Double-acting piston for a 32 H8 bore, filtered air up to 6 bar, 100 a year. All positions are from its front face, the one toward the cylinder head.

It may be 9.5 mm long; the rest of the chamber is stroke. It stops 1 mm from the head, on a rubber washer, 20 × 14 × 1.5, glued to the piston. There, a 2 mm air passage in the bore wall lies 0 to 2 mm behind the front face and must stay open and off the seal.

The rod is 10 mm f7 and enters from the front, its end face 6 mm deep. An M5 × 14 screw from the rear needs at least 10 mm of thread in it. No air may leak along the rod.

Standard rings to use: O-ring 28 × 2 in the bore, O-ring 10 × 1.5 on the rod, split acetal guide band 2.5 × 1.55. Side load reaches about 900 N, and metal must not touch the bore.

Everything here is concentric, so I turn it from 6061-T6 bar, with the outer grooves and the rod seat in one chucking.

The 9.5 mm length is shared out from the front. A nose 28 mm across and 1.5 long leaves a 2 mm gap at the bore, so air from the passage gets in when the piston is against its stop. The seal groove runs from 2.5 to 5.1 mm, clear of the passage, and its 28.6 mm floor squeezes the cord by 15%. The guide band's groove follows at 6.1 to 8.6 mm.

The band alone carries the side load: 900 / (32 × 2.4) = 12 MPa. The lands are 31.5 mm across, 0.25 mm clear of the bore on each side.

The rod's seat is 6 mm deep, which leaves a 3.5 mm web under the screw and 10.5 mm of thread in the rod. A groove in the seat holds the small O-ring. The rubber washer sits 0.5 deep and stands 1 mm proud.

CAD program (build123d, mm):

```python
"""Piston. z = 0 faces the head. From there: the nose, the seal's groove and the guide band's groove; the rod's end sits in the seat."""

from build123d import *

BREAK = 0.3
BORE = 32
RING_GROOVE_D = 28.6
RING_GROOVE_W = 2.6
RECESS_D, BUMPER_SUNK = 20.4, 0.5
PISTON_D, PISTON_H, PISTON_LAND, PISTON_NOSE_D, PISTON_NOSE_H = 31.5, 9.5, 1, 28, 1.5
BAND_GROOVE_D = 28.9
BAND_GROOVE_W = 2.5
ROD_SEAT_DEPTH, PISTON_HOLE_D = 6, 5.5
STEM_SEAL_D = 12.4
STEM_SEAL_W = 2
STEM_SEAL_AT = 2.7
ROD_D = 10
PISTON_SEAL_Z = -PISTON_NOSE_H - PISTON_LAND - RING_GROOVE_W / 2
BAND_Z = PISTON_SEAL_Z - RING_GROOVE_W / 2 - PISTON_LAND - BAND_GROOVE_W / 2


def turned(points):
    """A half section (radius, height), ready to revolve about Z."""
    with BuildSketch(Plane.XZ) as half:
        with BuildLine():
            Polyline(*points, close=True)
        make_face()
    return half.sketch


r, nose, seat, hole = PISTON_D / 2, PISTON_NOSE_D / 2, ROD_D / 2, PISTON_HOLE_D / 2
with BuildPart() as piston:
    revolve(turned([(seat + BREAK, -BUMPER_SUNK), (RECESS_D / 2, -BUMPER_SUNK), (RECESS_D / 2, 0), (nose - BREAK, 0), (nose, -BREAK), (nose, -PISTON_NOSE_H),
                    (r - BREAK, -PISTON_NOSE_H), (r, -PISTON_NOSE_H - BREAK), (r, BREAK - PISTON_H), (r - BREAK, -PISTON_H),
                    (hole, -PISTON_H), (hole, -ROD_SEAT_DEPTH), (seat, -ROD_SEAT_DEPTH), (seat, -BUMPER_SUNK - BREAK)]), Axis.Z)
    with BuildSketch(Plane.XZ):
        for start, end, z, width in ((RING_GROOVE_D, BORE, PISTON_SEAL_Z, RING_GROOVE_W), (BAND_GROOVE_D, BORE, BAND_Z, BAND_GROOVE_W), (PISTON_HOLE_D, STEM_SEAL_D, -STEM_SEAL_AT, STEM_SEAL_W)):
            with Locations((start / 2, z)):
                Rectangle((end - start) / 2, width, align=(Align.MIN, Align.CENTER))
    revolve(axis=Axis.Z, mode=Mode.SUBTRACT)

result = piston.part
```
